This wheel tips a hand controller's handle up and down and carries it. Datum: the pitch axis; x forward, z up; depth from the face toward the hand.

- Swing: -82 to 58 degrees; plus tips the front down. Peak torque 1.4 N m.
- Rope: 0.36 mm, from a capstan behind the axis, on a radius of 49.7 mm, walking 2.5 mm to either side of a plane 5 mm deep. One end goes on a reel with an M2.5 screw, the other through a spring 3.2 mm across and 6 long.
- Shaft: hardened, hollow, 10.03 mm, pressed in 7.5 mm from the outer face.
- Handle bracket: two M4 threads at x = 10.2 and 19.8, z = 35; a tenon 8 mm long at x = 15, from z = 39.5 to 44, with an M3 thread from above, 5 mm deep in the wheel.
- A fixed 3 mm stop pin, 15 mm behind the axis, on the outer side.
- Leads, 2.2 mm, leave the shaft and must not stand proud.
- 100 a year.

Everything here rides on the roll axis and is felt by the hand, so stiffness for little weight decides. It is milled from 7075-T6, 10 mm thick, with a rope groove between flanges of 1 mm.

Only the part of the wheel that the swing needs is round; in front it ends at x = 17, with a step that carries the bracket. On the hand's side two pockets 8 mm deep leave a web of 2 mm.

The bracket's screws sit close together, so they alone would hold the handle poorly. The tenon goes into a slot 4.6 mm high, which takes the up and down load, and an M3 from the top edge draws it tight. The M4 heads are countersunk in the outer face.

The shaft's seat goes right through. A groove 2.5 mm deep leads the cable away flush. On the outer side an arc 3 mm deep lets the stop pin land one degree beyond the swing. The rope's reel and spring lie in open pockets, where they can be reached.

The model, in build123d:

```python
"""Pitch sector. The origin is on the pitch axis and y runs toward the hand: the face toward the hand is at y = -59, the outer face at y = -69."""

import math
from collections import namedtuple
from functools import cache
from build123d import *

X, Y, Z = Vector(1, 0, 0), Vector(0, 1, 0), Vector(0, 0, 1)
UP = (Align.CENTER, Align.CENTER, Align.MIN)
CUT = Mode.SUBTRACT


def polar(r, degrees):
    return r * math.cos(math.radians(degrees)), r * math.sin(math.radians(degrees))


def mirrored(angles):
    """An arc's ends, seen from the other side."""
    return -angles[1], -angles[0]


PITCH = {2: 0.4, 2.5: 0.45, 3: 0.5, 4: 0.7, 5: 0.8, 6: 1}  # ISO coarse threads
CLEAR = {2: 2.4, 2.5: 2.9, 3: 3.4, 4: 4.5, 5: 5.5, 6: 6.6}
CSK = 2.24  # ISO 10642 head, in diameters
DOWEL = 3
END_PLAY = 0.05
PRELOAD = 0.01
DRAW_IN = END_PLAY + PRELOAD
SMALL_RIM = 0.3
RIM_T = 1
GROOVE_CUTTER = 20
MAIN_BEARING = (10, 19, 5, 21, 1, 12.9, 0)
Spring = namedtuple("Spring", "wire outer active_coils free_length fitted_length")
Rope = namedtuple("Rope", "d drum crest pitch ball_hole spring")
Capstan = namedtuple("Capstan", "rope length hub hub_l neck ball bore deep screw screw_l flat")
WRIST_ROPE = Rope(d=0.36, drum=6.4, crest=6.7, pitch=0.4, ball_hole=(1, 1.1), spring=Spring(0.55, 3.2, 6.5, 8.2, 6))
WRIST_CAPSTAN = Capstan(WRIST_ROPE, length=15, hub=9, hub_l=3.8, neck=2.4, ball=10.6, bore=3, deep=15, screw=2, screw_l=3, flat=1.2)
CAPSTAN_GAP = 1.4
NOSE_R, SLIT, REEL_AT, REEL_POCKET, SPRING_SEAT, SEAT_W = 3, 3.6, 6, 7.8, 1.5, 8  # a round nose leads each end off the rim
FERRULE_HEAD = 1
REEL_D = 4
REEL_T = 1.2


class Wheel(namedtuple("Wheel", "rope floor sweep wraps reel sprung deepest slit", defaults=[SLIT])):
    """A rope's wheel, seen from the side of its pockets. reel and sprung: the angle of that end's nose, and how far the rope bends round it. deepest: how low the spring may lie."""

    @property
    def reach(self):
        """From its axis to the capstan's."""
        return self.floor + 2 * self.rope.d + self.rope.drum / 2

    @property
    def ratio(self):
        return (2 * self.floor + self.rope.d) / (self.rope.drum + self.rope.d)

    @property
    def stagger(self):
        """The wraps walk a pitch at each turn, so the reel's end lies so far above the capstan's ball, and the sprung end so far below."""
        return round((self.wraps + (self.sweep[1] - self.sweep[0]) * self.ratio / 360) * self.rope.pitch / 2, 2)

    @property
    def drop(self):
        """Of the spring below the ball; beyond the capstan's travel the rope rises to it, so that its pocket keeps a floor."""
        return min(self.stagger, self.deepest)


SHAFT_THREAD = (10, 0.75)
NUT_T = 2.5
PITCH_RANGE = (-82, 58)
WHEEL_R, HUB_R = 50, 20
HUB_GAP = 2
SlipRing = namedtuple("SlipRing", "d length rotor flats step way")


class Hub(namedtuple("Hub", "bearing span pitch boss stop ring")):
    """A wrist joint: its bearings and the span of their seat, its nut's pitch, the radii of its boss and its stop pin, and its slip ring."""

    @property
    def rim(self):
        return HUB_GAP + self.span

    @property
    def nut(self):
        return self.rim + self.bearing[4] - DRAW_IN

    @property
    def end(self):
        return self.nut + DRAW_IN + NUT_T + 0.7


WRIST_HUB = Hub(MAIN_BEARING, span=14, pitch=SHAFT_THREAD[1], boss=12.5, stop=15, ring=SlipRing(d=6.5, length=13.6, rotor=4.4, flats=2.4, step=1.9, way=6))
PITCH_WHEEL = Wheel(WRIST_ROPE, WHEEL_R - SMALL_RIM, PITCH_RANGE, wraps=6.5, reel=(-262, 45), sprung=(-91, 90), deepest=2.5)
PITCH_MOTOR_Y = -52
PITCH_Y, PITCH_T, PITCH_EDGE, PITCH_GROOVE, PITCH_WAY, WAY_W, WAY_DEEP = -69, 10, 17, (84, 300), (22, 65), 5.6, 2.5
PITCH_ROPE = Plane((0, PITCH_MOTOR_Y - CAPSTAN_GAP - WRIST_CAPSTAN.ball, 0), x_dir=X, z_dir=Y)
BRACKET_TOP = 47
BRACKET_X = (7, 23)
BRACKET_SCREWS = [(10.2, 35), (19.8, 35)]
MORTISE_W = 13.2
TENON_L = 8
TENON_Z = (39.5, 44)
TENON_SCREW = (15, -64)
MACHINING = {}  # for each piece: its shape before drilling, and its holes


def hole(p, kind, points, way, d, depth, **more):
    """Holes from the points along way. kind: drill, flat (flat-bottomed), ream, bore, tap or sink (a cone of 90 degrees, d at its mouth)."""
    if not hasattr(p, "holes"):
        p.blank, p.holes = p.part, []
    p.holes.append(dict(kind=kind, points=[Vector(at) for at in points], way=way, d=d, depth=depth, **more))
    with Locations(*[Plane(Vector(at), z_dir=way) for at in points]):
        if kind == "sink":
            Cone(d / 2, d / 2 - depth, depth, align=UP, mode=CUT)
        else:
            Cylinder(d / 2, depth, align=UP, mode=CUT)


def tapped(p, points, way, d, depth, through=False):
    hole(p, "drill", points, way, d - PITCH[d], depth if through else depth + 2 * PITCH[d], through=through)
    hole(p, "tap", points, way, d, depth, through=through)


def countersunk(p, points, way, screw, depth, through=True):
    hole(p, "drill", points, way, CLEAR[screw], depth, through=through)
    hole(p, "sink", points, way, CSK * screw, (CSK * screw - CLEAR[screw]) / 2)


def seat(p, at, way, d, depth):
    """A through seat with a lead-in at each end."""
    hole(p, "ream" if d < 25 else "bore", [at], way, d, depth, through=True)
    hole(p, "sink", [at], way, d + 0.6, 0.3)
    hole(p, "sink", [Vector(at) + way * depth], -way, d + 0.6, 0.3)


def done(p):
    MACHINING[p.part] = getattr(p, "blank", p.part), getattr(p, "holes", [])
    return p.part


def at_z(points, z):
    return [(x, y, z) for x, y in points]


def at_y(points, y):
    return [(x, y, z) for x, z in points]


def level(z):
    return Plane.XY.offset(z)


def across(y):
    """The x-z plane at y; it extrudes toward -y."""
    return Plane.XZ.offset(-y)


def round_off(sketch, radius, *points):
    """Rounds the sketch's corners nearest to the points."""
    fillet([sketch.vertices().sort_by_distance((*at, 0))[0] for at in points], radius)


def outline(points, mode=Mode.ADD):
    area = sum(a[0] * b[1] - b[0] * a[1] for a, b in zip(points, [*points[1:], points[0]]))
    Polygon(*(points if area > 0 else points[::-1]), align=None, mode=mode)


def strip(x0, x1, y0, y1, r=0, mode=Mode.ADD):
    with Locations(((x0 + x1) / 2, (y0 + y1) / 2)):
        RectangleRounded(x1 - x0, y1 - y0, r, mode=mode) if r else Rectangle(x1 - x0, y1 - y0, mode=mode)


def circles(points, d, mode=Mode.ADD):
    with Locations(*points):
        Circle(d / 2, mode=mode)


def fan(r0, r1, a0, a1, corner=0):
    """Part of a ring."""
    with BuildSketch() as s:
        with BuildLine():
            for r in (r0, r1):
                CenterArc((0, 0), r, a0, a1 - a0)
            for a in (a0, a1):
                Line(polar(r0, a), polar(r1, a))
        make_face()
        if corner:
            fillet(s.vertices(), corner)
    return s.sketch if s.sketch.faces()[0].normal_at().Z > 0 else Sketch([-s.sketch.faces()[0]])


def arc_slot(r, width, a0, a1):
    with BuildSketch() as s:
        add(fan(r - width / 2, r + width / 2, a0, a1))
        circles([polar(r, a0), polar(r, a1)], width)
    return s.sketch


def nose(wheel, sense):
    """The middle of the nose at the reel's end (-1) or the sprung end (1). The rope leaves it on the x axis, along sense * y."""
    angle, bend = wheel.sprung if sense > 0 else wheel.reel
    return Location(polar(wheel.floor - NOSE_R + 0.01, angle), angle + sense * bend)


def lead_out(wheel, sense, width, start, end, corner=0):
    """A band that comes round the nose from the rim and runs on straight."""
    bend = (wheel.sprung if sense > 0 else wheel.reel)[1]
    with BuildSketch() as s:
        add(fan(NOSE_R, NOSE_R + min(width, SLIT - 0.1), *sorted((0, -sense * bend))))
        strip(NOSE_R, NOSE_R + width, *sorted((sense * start, sense * end)), corner)
    return nose(wheel, sense) * s.sketch


def reel_place(wheel):
    """The reel's foot."""
    return nose(wheel, -1) * Pos(NOSE_R - REEL_D / 2, -REEL_AT, wheel.stagger + wheel.rope.d / 2 - REEL_T)


def rope_pockets(plane, wheel):
    """A slit round each nose, the reel's pocket, and the spring's, whose seat is the side of a cross slot."""
    reel, spring, beside = reel_place(wheel).position, wheel.rope.spring, NOSE_R + wheel.rope.d / 2
    with BuildPart() as p:
        with BuildSketch(level(reel.Z)):
            add(lead_out(wheel, -1, wheel.slit, -2 * NOSE_R, REEL_AT + 1, 1.75))
            circles([(reel.X, reel.Y)], REEL_POCKET)
        with BuildSketch(level(-wheel.drop - wheel.rope.d / 2)):
            add(lead_out(wheel, 1, wheel.slit, -2 * NOSE_R, SPRING_SEAT + SLIT, 1.75))
        with BuildSketch(Plane(nose(wheel, 1) * Pos(beside, SPRING_SEAT, -wheel.drop - spring.outer / 2))):
            half = spring.outer / 2 + 0.3
            strip(-SEAT_W / 2, SEAT_W / 2, 0, SLIT, 1.75)
            strip(-half, half, 1, spring.fitted_length + FERRULE_HEAD + 3.5, 1.75)
        extrude(amount=15)
    return plane.location * p.part


def reel_thread(p, plane, wheel):
    tapped(p, [(plane.location * reel_place(wheel)).position], -plane.z_dir, 2.5, 4.4)


def stop_groove(r, pin, at, sweep, play=0.3):
    """The arc in which a fixed pin at that angle runs while the wheel turns through its range; the pin lands one degree beyond."""
    more = 1 - math.degrees(play / r)
    return arc_slot(r, pin + 2 * play, at - sweep[1] - more, at - sweep[0] + more)


PITCH_IN = PITCH_Y + PITCH_T
BRACKET_MIDDLE = sum(BRACKET_X) / 2


@cache
def make_pitch_sector():
    floor, (x0, x1) = PITCH_WHEEL.floor, BRACKET_X
    with BuildPart() as p:
        with BuildSketch(across(PITCH_IN)) as s:
            Circle(WHEEL_R)
            outline([(3.2, 52), (6.2, 42.5), (9.2, BRACKET_TOP), (30, BRACKET_TOP), (30, 52)], CUT)
            strip(PITCH_EDGE, WHEEL_R, -WHEEL_R, WHEEL_R, mode=CUT)
            outline([(10, 18), (PITCH_EDGE, 18), (x1 + 1.5, 27), (x1 + 1.5, BRACKET_TOP - 3), (x1 - 1.5, BRACKET_TOP), (10, BRACKET_TOP)])
            round_off(s, 1.7, (6.2, 42.5))
            round_off(s, 4, (4, WHEEL_R))
            round_off(s, 6.5, (PITCH_EDGE, 18))
        extrude(amount=PITCH_T)
        extrude(across(PITCH_Y + PITCH_T / 2) * arc_slot(floor + GROOVE_CUTTER / 2, GROOVE_CUTTER, *PITCH_GROOVE), PITCH_T / 2 - RIM_T, both=True, mode=CUT)
        for a0, a1 in ((100, 184), (191, 282)):  # lightened on the side toward the handle
            extrude(across(PITCH_IN) * fan(HUB_R, 37.5, a0, a1, 4.5), 8, mode=CUT)
        add(rope_pockets(PITCH_ROPE, PITCH_WHEEL), mode=CUT)
        with BuildSketch(across(PITCH_IN)):  # the leads lie flush, as a lever on the handle swings close past this face
            SlotCenterPoint(polar(PITCH_WAY[0] / 2, PITCH_WAY[1]), (0, 0), WAY_W)
        extrude(amount=WAY_DEEP, mode=CUT)
        with BuildSketch(across(PITCH_IN)):  # the mortise for the bracket
            strip(BRACKET_MIDDLE - MORTISE_W / 2, BRACKET_MIDDLE + MORTISE_W / 2, TENON_Z[0] - 0.05, TENON_Z[1] + 0.05, 1.75)
        extrude(amount=TENON_L + 0.3, mode=CUT)
        extrude(across(PITCH_Y) * stop_groove(WRIST_HUB.stop, DOWEL, 180, mirrored(PITCH_RANGE)), -3, mode=CUT)
        seat(p, (0, PITCH_IN, 0), -Y, 10, PITCH_T)
        reel_thread(p, PITCH_ROPE, PITCH_WHEEL)
        countersunk(p, at_y(BRACKET_SCREWS, PITCH_Y), Y, 4, PITCH_T)
        countersunk(p, at_z([TENON_SCREW], BRACKET_TOP), -Z, 3, 9, through=False)
    return done(p)


result = make_pitch_sector()
```
